- Seals a seam between a servo's metal body and a plastic cover against hose jets (IP66).
- Datum: the body's centre, at half the height of the ring's step.
- Outer wall of its step: 19 x 39 mm, corners R2.2.
- Inner wall: 17.05 x 37.05 mm at the lower seam, 17.15 x 37.15 mm at the upper, corners about R1.3. It is missing round four 2 mm screws at x ±7.4, y ±17.4, and at the lower seam also for 7 mm on each long side and 8.4 mm at one end.
- Height of the step with the screws tight: 0.65 mm.
- At the open end of the lower seam the cover's face has a notch for the lead, 6.4 mm wide and 3.2 mm deep. A rubber grommet fills it, 3.5 mm high before it is pressed, and the ring bears on that.
- Laid in by hand; grease may reach it.
- Two seams in each servo, so 120,000 a year.

The step is a little over 0.9 mm wide and 0.65 mm high when closed. A round cord of 0.8 mm is squeezed by 0.15 / 0.8 = 19 percent, enough to seal. It fills 0.50 of at least 0.60 mm² of section, so the rubber still has somewhere to go and can't hold the seam open. Over the lead's notch, cord and grommet share the squeeze: 0.8 + 3.5 mm of rubber in 0.65 + 3.2 mm of height, so 0.45 mm between them, and the cord stays pressed there too.

A plain round O-ring, stretched into place, would pull straight across the corners. There the inner wall is missing, and the cord would lie against the screws. The ring is therefore moulded to the outline: 18.1 x 38.1 mm along the cord's middle, with 1.75 mm corners. It stays in its step while the cover goes on.

Nitrile stands grease and water. The mould parts at the cord's equator, which puts the flash on the sides, away from the upper and lower sealing lines.

CAD program (CadQuery, mm):

```python
"""Case ring. Round cord, moulded to the case's outline so that it keeps to its step at the screws."""

import cadquery as cq

BORE_W, BORE_L, BORE_R = 17.2, 37.2, 1.3  # rebates in the middle case; outside the ring's step they leave a rim of 0.5
CASE_CORD = 0.8
GROOVE_W = 0.9

w, l, r = BORE_W + GROOVE_W, BORE_L + GROOVE_W, BORE_R + GROOVE_W / 2

way = (
    cq.Workplane("XY")
    .moveTo(r - w / 2, -l / 2)
    .hLine(w - 2 * r)
    .tangentArcPoint((r, r))
    .vLine(l - 2 * r)
    .tangentArcPoint((-r, r))
    .hLine(2 * r - w)
    .tangentArcPoint((-r, -r))
    .vLine(2 * r - l)
    .tangentArcPoint((r, -r))
    .close()
)
gasket = (
    cq.Workplane("YZ", origin=(r - w / 2, -l / 2, 0))
    .circle(CASE_CORD / 2)
    .sweep(way)
)

result = gasket
```
